The motor that rolls a robot's forearm needs a pinion. Its 18 mm shaft ends in a socket, 12 mm wide and 18 mm deep, with no keyway and no screw.

From the shaft's end outward, the driven wheel lies at 11 to 21 mm. It has 69 teeth of module 1, 20°, shifted −0.45, and its axis is 40 mm from the motor's. A fixed plate stands 44 mm from the shaft's end. Two other wheels turn on an axis 50 mm from the motor's: one of 85 mm across the tips at 11 to 21 mm from the shaft's end, and one of 90 mm at 32 to 42 mm.

The pinion carries 2.3 N m at peak, at about 2,900 rpm, in oil and in both directions. It must never slip in the socket, because the position is measured on the motor. The motor slides sideways at assembly to set the gear play. One per robot, so 1,000 a year.

The distance of 40 mm and a 69-tooth wheel leave 11 teeth. So few would be undercut, so they are shifted by +0.45; about 0.35 is the least that avoids it. They are 12 mm wide and overlap the wheel by 1 mm at each end. Their tips, 13.9 mm across, pass the 85 mm wheel with 50 − 42.5 − 6.95 = 0.55 mm to spare, and they end 10 mm short of the 90 mm wheel.

The shank has 0.015 mm of interference and drops in chilled. That gives about 73 MPa of pressure, and with 0.12 of friction the 18 mm socket holds over 30 N m, against 2.3 needed.

The teeth's root is thinner than the shank, so the hob needs a way out. A 9.3 mm neck follows its 30 mm radius back to full diameter just outside the socket. The tooth force of 2.3 / 0.0055 / cos 20° = 450 N bends neck and shank with only about 50 MPa.

Each tooth meets its mate 2,900 times a minute, so I use 16MnCr5, hobbed, case-hardened and ground.

CAD program (build123d, mm):

```python
"""Roll pinion. z runs along its axis from the shank to the teeth; the end of the motor's shaft lies at z = 23."""

import math
from typing import NamedTuple
from build123d import *

LEAD_IN = 0.5
CENTRE_HOLE = 2.2
SHRINK_FIT = 0.015
BACKLASH = 0.01
HOB_R, NECK_FILLET = 30, 1
PITCH = {3: 0.5, 4: 0.7, 5: 0.8, 6: 1, 8: 1.25, 10: 1, 12: 1.75, 16: 1.5, 30: 1.5}  # of threads, by diameter; this part has none


def polar(r, angle):
    return r * math.cos(math.radians(angle)), r * math.sin(math.radians(angle))


class Gear(NamedTuple):
    module: float
    teeth: int
    shift: float = 0
    angle: float = 20

    @property
    def tip(self):
        return self.module * (self.teeth + 2 + 2 * self.shift)


class Round(NamedTuple):
    """A turned shape: its outer and inner steps as (diameter, from z, to z), the ends that have a centre hole, the grooves
    of its circlips, and the neck in which the hob runs out, as (diameter, z of the teeth's end, the way to the shank)."""
    outer: list
    inner: list = []
    centres: list = []
    grooves: list = []
    neck: tuple = ()


WRIST_SHANK = 12
PINION_4 = Gear(1, 11, 0.45)
PINION_SHAFT_4 = Round([(WRIST_SHANK + SHRINK_FIT, 5, 33), (PINION_4.tip, 33, 45)], centres=[5], neck=(9.3, 33, -1))


def rounded(*corners):
    """A polygon of corners (x, y) or (x, y, radius)."""
    points, arcs = [Vector(c[:2]) for c in corners], []
    for k, corner in enumerate(corners):
        here, radius = points[k], corner[2] if len(corner) > 2 else 0
        back, on = (points[k - 1] - here).normalized(), (points[(k + 1) % len(points)] - here).normalized()
        half = math.acos(back.dot(on)) / 2
        leg, rise = radius / math.tan(half), radius / math.sin(half) - radius
        arcs.append([here + back * leg, here + (back + on).normalized() * rise, here + on * leg] if radius else [here])
    return joined(arcs)


def joined(arcs):
    edges = []
    for arc, following in zip(arcs, arcs[1:] + arcs[:1]):
        if len(arc) == 3:
            edges.append(Edge.make_three_point_arc(*arc))
        if (following[0] - arc[-1]).length > 1e-6:
            edges.append(Edge.make_line(arc[-1], following[0]))
    return Face(Wire(edges))


def oblong(x0, x1, y0, y1, r=0):
    return rounded((x0, y0, r), (x1, y0, r), (x1, y1, r), (x0, y1, r))


def slab(sketch, z0, z1, at=Location(), top=0, bottom=0, taper=0, mode=Mode.ADD):
    """Extrudes a sketch from z0 to z1 of the frame `at`, and rounds its top and bottom edges."""
    with BuildPart() as block:
        extrude(Pos(0, 0, z0) * sketch, amount=z1 - z0, dir=(0, 0, 1), taper=taper)
        for radius, end in ((top, -1), (bottom, 0)):
            if radius:
                fillet(block.edges().group_by(Axis.Z)[end], radius)
    add(at * block.part, mode=mode)


def spun(*corners, at=Location()):
    """The solid that corners (r, z) or (r, z, radius) sweep about z."""
    return at * Solid.revolve(Rot(90, 0, 0) * rounded(*corners), 360, Axis.Z)


def contour(steps, inner=False):
    """The (r, z) line along turned steps, with a lead-in on each outside corner."""
    way, line = (-1 if inner else 1), []
    for k, (d, z0, z1) in enumerate(steps):
        ends = []
        for neighbour, z, inward in ((k - 1, z0, 1), (k + 1, z1, -1)):
            drop = way * (d - steps[neighbour][0]) / 2 if 0 <= neighbour < len(steps) else 2
            c = min(LEAD_IN, (z1 - z0) / 4) if drop > 2 * LEAD_IN - 0.1 else 0
            ends.append(([(d / 2 - way * c, z), (d / 2, z + inward * c)] if c else [(d / 2, z)])[::inward])
        line += ends[0] + ends[1]
    return line


def neck_arcs(shape):
    """Three points (r, z) on each of a neck's arcs: the fillet under the teeth, and the hob's way out to the shank."""
    d, z, way = shape.neck
    arc = lambda r, angles: [Vector(d / 2 + r - u, z + way * (NECK_FILLET + v)) for u, v in (polar(r, a) for a in angles)]
    return arc(NECK_FILLET, (-90, -45, 0)), arc(HOB_R, (0, 13, 26))


def turned(shape):
    """Revolves a Round; a bore that ends inside it has a flat floor."""
    z0, z1 = shape.outer[0][1], shape.outer[-1][2]
    end = lambda z, inward: [(0, z + inward * CENTRE_HOLE), (CENTRE_HOLE * math.tan(math.radians(30)), z)] if z in shape.centres else [(0, z)]
    add(spun(*end(z0, 1), *contour(shape.outer), *end(z1, -1)[::-1]))
    if shape.inner:
        bore, (d0, a, _), (d1, _, b) = contour(shape.inner, inner=True), shape.inner[0], shape.inner[-1]
        bore = bore if a == z0 else [(d0 / 2, a), *bore[2:]]
        bore = bore if b == z1 else [*bore[:-2], (d1 / 2, b)]
        add(spun((0, a), *bore, (0, b)), mode=Mode.SUBTRACT)
    for d, a, b in shape.grooves:
        add(spun((d / 2, a), (d, a), (d, b), (d / 2, b)), mode=Mode.SUBTRACT)
    if shape.neck:
        corner, arc = neck_arcs(shape)
        rim = [[Vector(shape.neck[0], arc[-1].Y)], [Vector(shape.neck[0], corner[0].Y)]]
        add(Solid.revolve(Rot(90, 0, 0) * joined([corner, arc, *rim]), 360, Axis.Z), mode=Mode.SUBTRACT)


def tooth_gap(module, teeth, shift, pressure_angle, backlash):
    """The space between two involute teeth, on the x axis."""
    angle, r = math.radians(pressure_angle), module * teeth / 2
    base, root, tip = r * math.cos(angle), r - module * (1.25 - shift), r + module * (1 + shift)

    def flank(q, side):
        roll = math.acos(min(base / q, 1))
        half = (module * (math.pi / 2 - 2 * shift * math.tan(angle)) + backlash) / (2 * r) + math.tan(roll) - roll - math.tan(angle) + angle
        return Vector(q * math.cos(half), side * q * math.sin(half))

    start, end = max(base, root), tip + 0.1 * module
    low, high = ([flank(q, side) for q in (start, start + 0.4 * (end - start), end)] for side in (-1, 1))
    floor = [[flank(root, 1)], [flank(root, -1)]] if root < base - 0.02 else []
    return joined([low, [Vector(end + 0.2 * module, 0)], high[::-1], *floor])


def toothed(shape, gear):
    """The step of a Round that carries the teeth."""
    return next(s[1:] for s in shape.outer if s[0] == gear.tip)


def spur_teeth(shape, gear):
    z0, z1 = toothed(shape, gear)
    gap = Solid.extrude(Pos(0, 0, z0 - 0.5) * tooth_gap(*gear, BACKLASH), (0, 0, z1 - z0 + 1))
    add([Rot(0, 0, 360 * (k + 0.5) / gear.teeth) * gap for k in range(gear.teeth)], mode=Mode.SUBTRACT)


def keyway(d, key, z0, z1):
    slab(oblong(-keyway_depth(d, key), 0, -key.width / 2, key.width / 2), z0 - 1, z1 + 1, mode=Mode.SUBTRACT)


def keyway_depth(d, key):
    return d / 2 + key.height - key.sunk + 0.3


def pilot(cut):
    """Diameter and depth of the drilled hole under a thread or a reamed hole."""
    if cut.kind == "tap":
        return round((cut.d - PITCH[cut.d]) * 20 + 0.01) / 20, cut.depth + 2 * PITCH[cut.d]
    return (round(cut.d) - (0.2 if cut.d <= 13 else 0.25), cut.depth + 0.5) if cut.kind == "ream" else (cut.d, cut.depth)


def removed(cut):
    r, top = cut.d / 2, cut.over + 0.01
    if cut.sketch:
        return cut.at * Solid.extrude(Pos(0, 0, -cut.depth) * cut.sketch, (0, 0, cut.depth + top + 0.1))
    if cut.kind == "pocket":
        return spun((0, top), (r, top), (r, -cut.depth), (0, -cut.depth), at=cut.at)
    if cut.kind == "seat":
        return spun((0, top), (r + LEAD_IN + top, top), (r, -LEAD_IN), (r, -cut.depth), (0, -cut.depth), at=cut.at)
    if cut.kind == "spigot":
        return spun((r - LEAD_IN - top, top), (r, -LEAD_IN), (r, -cut.depth), (cut.cored / 2, -cut.depth), (cut.cored / 2, top), at=cut.at)
    d, depth = pilot(cut)
    step = [(r, -cut.depth), (d / 2, -cut.depth)] if d < cut.d else []
    return spun((0, top), (r, top), *step, (d / 2, -depth), (0, -depth - 0.3 * d), at=cut.at)


def machine(cuts):
    """Takes faces, bores and holes out of the part that is being built."""
    for kinds in (("face",), ("pocket", "slot", "groove"), ("seat", "spigot"), ("drill", "ream", "tap")):
        if tools := [removed(cut) for cut in cuts if cut.kind in kinds]:
            add(tools, mode=Mode.SUBTRACT)


shape = PINION_SHAFT_4
cuts = ()
gear = PINION_4
key = None

with BuildPart() as part:
    turned(shape)
    if gear:
        spur_teeth(shape, gear)
    if key:
        keyway(shape.inner[0][0], key, *shape.inner[0][1:])
    machine(cuts)

result = part.part
```
